Two indicator lamps sit on a circuit board inside an appliance, and their light has to show as two separate dots in its top face. Heights are from the underside of the shell: the shell is 2 mm thick with two 3.1 mm holes 5 mm apart, a glass plate above it has a slot 3.2 mm wide over both and ends at +4 mm, and the board's face is at -6 mm with a lamp up to 1 mm high under each hole. The part goes in from below, must not come out through the top, and is wiped with a damp cloth. 100,000 a year.

Each lamp gets its own clear peg, 2.9 mm across, which leaves 0.1 mm all round in the shell's hole. The pegs end flush with the glass at +4 mm, so no dirt collects over the lamps, though the glass's slot leaves a small gap between the pegs. Below, they reach to 1.5 mm above the board, close to the lamps but clear of them.

A flange 12 x 7 mm and 1.5 mm thick joins the pegs under the shell. It stops them from coming through, gives an area for adhesive, and makes one piece to handle instead of two. The price is that a little light crosses from one dot to the other.

The material is clear polycarbonate, injection moulded. It is tough enough for pegs this thin to be pushed into their holes without snapping.

The model, in CadQuery:

```python
"""Light guide. Heights are from the floor under the appliance, so the shell's underside is at z = 70.5."""

import math
import cadquery as cq

THIN = 1.5
DRAFT = 0.6  # faces up to 3 high need none
SHELL_UNDER = 70.5
PLATE_TOP = 74.5
BUTTON_BOARD_Z = 63.3  # the board's underside; its face with the lamps is 1.2 higher
LAMPS = [(0, -133), (0, -138)]

(xa, ya), (xb, yb) = LAMPS

piece = (
    cq.Workplane("XY", origin=(0, 0, SHELL_UNDER - THIN))
    .center((xa + xb) / 2, (ya + yb) / 2)
    .slot2D(math.dist(*LAMPS) + 7, 7, 90)
    .extrude(THIN)
)
upper = (
    cq.Workplane("XY", origin=(0, 0, SHELL_UNDER))
    .pushPoints(LAMPS)
    .circle(2.9 / 2)
    .extrude(PLATE_TOP - SHELL_UNDER, taper=DRAFT)
)
lower = (
    cq.Workplane("XY", origin=(0, 0, SHELL_UNDER - THIN))
    .pushPoints(LAMPS)
    .circle(2.9 / 2)
    .extrude(BUTTON_BOARD_Z + 2.7 - (SHELL_UNDER - THIN))
)

result = piece.union(upper).union(lower)
```
